A gripper jaw needs a moving blade that a plastic sprue pushes in, so that an inductive sensor can tell that a sprue is there. Take the blade's 1 mm pivot pin as the origin, x outward and y rearward.

It lives in a slot that is 1.30 mm wide after coating. The jaw's tip is at y -13.8 and its gripping face at x -5.15, with 90° teeth of 0.8 mm pitch that the blade should match when flush. Free, it should stand about 1 mm proud at the tip; a fixed 1 mm pin at (-3.35, -6.85) is there to limit the swing both ways. A spring of 1.4 mm diameter, 3 mm long when fitted, starts from the slot's floor at (-0.34, -4.76), leans 20° and pushes the blade out; a 1.6 mm bore widens the slot for it. The sensor's 3 mm face is at (0.8, -7.0), its axis leaning 20°, and must see metal come nearer. From 0.4 mm behind this face to 3.6 mm ahead of it, the slot is open through the jaw's outer side. The jaw's return spring, 2.25 mm in diameter, has its end at (-1.40, -0.81) and runs inward from there, leaning rearward by about 22° while the jaw is open and only 10° once it is shut; the blade must clear it throughout. The jaw, not the blade, carries the 6 N grip. 1,000 a year.

Since the sensor is inductive, I choose 430, a magnetic stainless steel. The shape is flat, so it is laser cut, from precision-rolled sheet of 1.21 ±0.03 mm: even the thickest blade runs free in a 1.30 mm slot. The two holes need a better fit than the laser gives and are drilled in a jig.

The eye is 1.05 mm in a 0.9 mm radius, which leaves a ring of only 0.375 mm; it carries little more than the spring's force.

The stop pin passes through a 1.7 mm hole. Its 0.7 mm of freedom at 7.6 mm radius gives 5.3° of swing: 4.2° from proud to flush (13.8 × sin 4.2° = 1.0 mm at the tip), and 1° beyond, so the grip lands on the jaw's teeth.

Ahead of the sensor the blade rises into a flag, 0.4 mm from the face at rest and 0.2 mm when flush. A 2.1 mm notch in the back seats the spring.

The part in build123d (millimetres):

```python
"""Feeler, drawn pressed flush with the jaw's teeth.

Origin on the jaw's own pivot, 4.2 mm behind the feeler's pivot pin; +X outward, +Y rearward.
"""

from math import cos, degrees, dist, radians, sin, tan
from build123d import *

PIVOT_X = 5
JAW_L = 18
FLANK_X, FLANK_ANGLE = 3.4, 20
TOOTH_PITCH, TOOTH_LAND, TOOTH_COUNT = 0.8, 0.1, 16  # 90 degree teeth that mesh on the middle plane
ROOT_X = -PIVOT_X + TOOTH_PITCH / 4
CREST_X = ROOT_X - (TOOTH_PITCH - TOOTH_LAND) / 2
SENSOR_FIRST_GAP_Y = -JAW_L + TOOTH_PITCH / 4
SLOT_FLOOR = -0.45
PIN_D = 1
FEELER_PIN, STOP_PIN = (0, -4.2), (-3.35, -11.05)
FEELER_T = 1.21
FEELER_OUT = 4.2  # degrees that it stands out
FEELER_EYE_R, FEELER_HOLE_D, STOP_HOLE_D = 0.9, 1.05, 1.7
FEELER_TRAVEL = degrees((STOP_HOLE_D - PIN_D) / dist(FEELER_PIN, STOP_PIN))  # one degree more than flush
FEELER_BACK = -1
FEELER_NECK = [(5.1, -2.55), (7.7, -2.6)]  # (along, out) at rest; clears the return spring
FEELER_TEETH_END_Y = -6.1
FLAG = [(14.1, -1.7), (13.8, 0.1), (13.2, 0.65), (11.8, 0.8)]  # (along, out) at rest
FEELER_SPRING_ALONG = 9.7
FEELER_SPRING_L = 3
NOTCH_W = 2.1


def turned(point, angle, about=(0, 0)):
    """A point of the XY plane, turned anticlockwise."""
    x, y, c, s = point[0] - about[0], point[1] - about[1], cos(radians(angle)), sin(radians(angle))
    return about[0] + x * c - y * s, about[1] + x * s + y * c


def on_flank(along, out):
    """The jaw's (x, y) of a place given along the flank and out from it."""
    return turned((FLANK_X + out, -along), -FLANK_ANGLE, (FLANK_X, 0))


def at_rest(along, out):
    """The feeler's point that lies at this place of the jaw while nothing presses on it."""
    return turned(on_flank(along, out), FEELER_OUT, FEELER_PIN)


STOP_HOLE = turned(STOP_PIN, FEELER_OUT - FEELER_TRAVEL / 2, FEELER_PIN)
TIP_X = FLANK_X - JAW_L * tan(radians(FLANK_ANGLE))


def gap_places(first_y):
    """Y of each tooth gap, from the tip inward."""
    return [first_y + k * TOOTH_PITCH for k in range(TOOTH_COUNT)]


def tooth_gaps(first_y, count=TOOTH_COUNT):
    """The V gaps between the teeth."""
    reach = (TOOTH_PITCH - TOOTH_LAND / 2) / 2
    with BuildSketch(mode=Mode.PRIVATE) as gaps:
        with Locations(*[(ROOT_X, y) for y in gap_places(first_y)[:count]]):
            Polygon((0, 0), (-reach, reach), (-reach, -reach), align=None)
    return gaps.sketch


def feeler_outline():
    """The feeler's blank; its two holes are drilled afterward."""
    flag_rear, seat = FLAG[-1][0], SLOT_FLOOR - FEELER_SPRING_L
    notch_front, notch_rear = FEELER_SPRING_ALONG + NOTCH_W / 2, FEELER_SPRING_ALONG - NOTCH_W / 2
    tip = (TIP_X + FEELER_BACK / cos(radians(FLANK_ANGLE)), -JAW_L)
    with BuildSketch(mode=Mode.PRIVATE) as blade:
        Polygon(*[at_rest(*corner) for corner in FEELER_NECK], (CREST_X, FEELER_TEETH_END_Y), (CREST_X, -JAW_L), tip, *[at_rest(*corner) for corner in FLAG],
                on_flank(flag_rear, FEELER_BACK), on_flank(notch_front, FEELER_BACK), at_rest(notch_front, seat), at_rest(notch_rear, seat),
                on_flank(notch_rear, FEELER_BACK), (FEELER_PIN[0] + FEELER_EYE_R / 2, FEELER_PIN[1]), align=None)
        with Locations(FEELER_PIN):
            Circle(FEELER_EYE_R)
        add(tooth_gaps(SENSOR_FIRST_GAP_Y, TOOTH_COUNT - 1), mode=Mode.SUBTRACT)
    return blade.sketch


with BuildPart() as feeler:
    extrude(feeler_outline(), amount=FEELER_T / 2, both=True)
    with Locations(FEELER_PIN):
        Hole(FEELER_HOLE_D / 2)
    # One side of this hole meets the stop pin at each end of the swing
    with Locations(STOP_HOLE):
        Hole(STOP_HOLE_D / 2)

result = feeler.part
```
